On top of a small countershaft, a toothed wheel takes the first belt of a two-stage drive. Heights are from the support ring that it rests on.
- Shaft end 9.98 mm, with a key 3 x 3 x 8 from 0.8 to 8.8 whose top lies 6.2 from the axis. The support ring is 18 across.
- A 12 mm washer and an M4 screw clamp the wheel from above, with the wheel's top at 10.
- Belt 255-3GT-9 from an 18-tooth pinion with two flanges; reduction 4:1.
- Torque 2.25 N m at peak, reversing; 1,250 rpm.
- Below lie four M4 socket screws, about 27 from the axis, which a 3 mm hexagon key must reach with the wheel in place.
- Room: radius 38.7, from −3.2 to 12.8, but for the bearing under the support ring, which is 32 across and reaches up to −1.2.
- 1,000 a year.

To give 4:1 from 18 teeth the wheel has 72. It is turned from toothed 6061-T6 stock, reamed to 10 mm and broached for the key.

The face is 10 mm wide for a 9 mm belt, and the web is as thick, so the whole key lies inside it. At 2.25 N m the key's 5 mm of straight flank carries 450 N on about 6 mm², or 75 MPa, which the aluminium takes. The keyway ends 6.4 mm from the axis and leaves 0.2 over the key.

Six holes of 10 mm on a 50 circle let the hexagon key through to the screws below; the wheel is turned until a hole stands over each.

A flange 72 mm across is staked on below, within the 38.7 mm radius. The pinion guides the belt on the other side. The underside is recessed to 61 mm, so the web rests on the support ring while the flange's seat reaches 1.5 mm lower.

The model, in build123d:

```python
"""Counter wheel. The large pulley of the first stage. A hexagon key reaches the screws below through its holes"""

import functools
from math import acos, cos, degrees, dist, pi, radians, sin, tan
from build123d import *

def polar(r, angle, centre=(0, 0)):
    return (centre[0] + r * cos(radians(angle)), centre[1] + r * sin(radians(angle)))


def ring(d, count, start=0):
    return [polar(d / 2, start + 360 * k / count) for k in range(count)]


def box(x0, x1, y0, y1, r=0):
    return [(x0, y0, r), (x1, y0, r), (x1, y1, r), (x0, y1, r)]


GROOVE = [(1.16, 0), (0.99, 0.06), (0.9, 0.22), (0.8, 0.59), (0.6, 0.93), (0.32, 1.11), (0, 1.17)]
BELT_PITCH = 3
PITCH_LINE = 0.38
BELT_PLAY = 0.5
COUNTER_WHEEL = (72, 9)
RIM, RIM_T, RIM_SEAT, BEAD = 2, 1, {40: 34.5, 72: 63}, 0.5  # the flanges, and the bead that is rolled over a large pulley's
WHEEL_HOLES = ring(50, 6)
WHEEL_HOLE_D = 10


def pitch_r(pulley):
    return pulley[0] * BELT_PITCH / (2 * pi)


def tip_r(pulley):
    return round(pitch_r(pulley) - PITCH_LINE, 2)


def rim_r(pulley):
    return round(tip_r(pulley) + RIM)


def face_w(pulley):
    return pulley[1] + 2 * BELT_PLAY


def tooth_points(pulley):
    """The ends and the middles of the arcs round a pulley's grooves and tips."""
    r, groove = tip_r(pulley), [*[(-u, v) for u, v in GROOVE], *GROOVE[-2::-1]]
    return [polar(r - v, degrees(u / r) + 360 * k / pulley[0]) for k in range(pulley[0]) for u, v in (*groove, (pi * r / pulley[0], 0))]


WHEEL_SEAT = 10
WHEEL_KEY = dict(w=3, length=8, floor=3.2, z=33)
KEY_PLAY = 0.2


def rounded(corners):
    """A polygon whose corners (x, y, radius) are rounded."""
    ends = []
    for before, corner, after in zip(corners[-1:] + corners[:-1], corners, corners[1:] + corners[:1]):
        tip, r = Vector(*corner[:2]), corner[2] if len(corner) > 2 else 0
        back, on = (Vector(*before[:2]) - tip).normalized(), (Vector(*after[:2]) - tip).normalized()
        half = acos(max(back.dot(on), -1)) / 2
        ends.append((tip + back * r / tan(half), tip + (back + on).normalized() * (r / sin(half) - r), tip + on * r / tan(half)) if r else (tip, None, tip))
    with BuildSketch() as sketch:
        with BuildLine():
            for (start, middle, end), following in zip(ends, ends[1:] + ends[:1]):
                if middle is not None:
                    ThreePointArc(start, middle, end)
                if (following[0] - end).length > 1e-6:
                    Line(end, following[0])
        make_face()
    face = sketch.face()
    return face if face.normal_at().Z > 0 else -face


def chamfered(corners):
    """A half section (radius, z, chamfer) with its chamfers cut."""
    points = []
    for before, corner, after in zip(corners[-1:] + corners[:-1], corners, corners[1:] + corners[:1]):
        cut = corner[2] if len(corner) > 2 else 0
        points += [tuple(c + (o - c) * cut / dist(corner[:2], other[:2]) for c, o in zip(corner[:2], other)) for other in (before, after)] if cut else [corner[:2]]
    return points


def half_section(corners):
    return Plane.XZ * rounded(chamfered(corners))


CUT = Mode.SUBTRACT


@functools.cache
def tooth_gaps(pulley):
    """What lies between a pulley's teeth, which begin at z = 0, and the round of its flange."""
    points = tooth_points(pulley)
    with BuildPart() as gaps:
        with BuildSketch():
            Circle(rim_r(pulley))
            with BuildLine():
                for start, middle, end in zip(points[::2], points[1::2], [*points[2::2], points[0]]):
                    ThreePointArc(start, middle, end)
            make_face(mode=CUT)
        extrude(amount=face_w(pulley))
    return gaps.part


PULLEY_FOOT = -RIM_T - BEAD


def pulley_section(pulley, inside, staked):
    """Under the teeth lies the seat of the flange, with a lip that is rolled out into a bead."""
    seat, stock = RIM_SEAT[pulley[0]] / 2, tip_r(pulley) + RIM / 2
    lip = [(seat, -RIM_T), (seat + BEAD, -RIM_T), (seat + BEAD, PULLEY_FOOT)] if staked else [(seat, PULLEY_FOOT - BEAD), (seat - BEAD, PULLEY_FOOT - BEAD), (seat - BEAD, PULLEY_FOOT)]
    return [(stock, face_w(pulley)), (stock, 0), (seat, 0), *lip, *inside]


WHEEL_RECESS = RIM_SEAT[COUNTER_WHEEL[0]] / 2 - 2 * BEAD
WHEEL_INSIDE = [(WHEEL_RECESS, PULLEY_FOOT), (WHEEL_RECESS, 0), (WHEEL_SEAT / 2, 0, 0.3), (WHEEL_SEAT / 2, face_w(COUNTER_WHEEL), 0.3)]


def keyway_r(key):
    return key["floor"] + key["w"] + KEY_PLAY


def keyway(key):
    return rounded(box(0, keyway_r(key), -key["w"] / 2, key["w"] / 2))


staked = True

with BuildPart() as wheel:
    revolve(half_section(pulley_section(COUNTER_WHEEL, WHEEL_INSIDE, staked)), Axis.Z)
    add(tooth_gaps(COUNTER_WHEEL), mode=CUT)
    extrude(keyway(WHEEL_KEY), face_w(COUNTER_WHEEL), mode=CUT)
    with Locations(*WHEEL_HOLES):
        Hole(WHEEL_HOLE_D / 2)

result = wheel.part
```
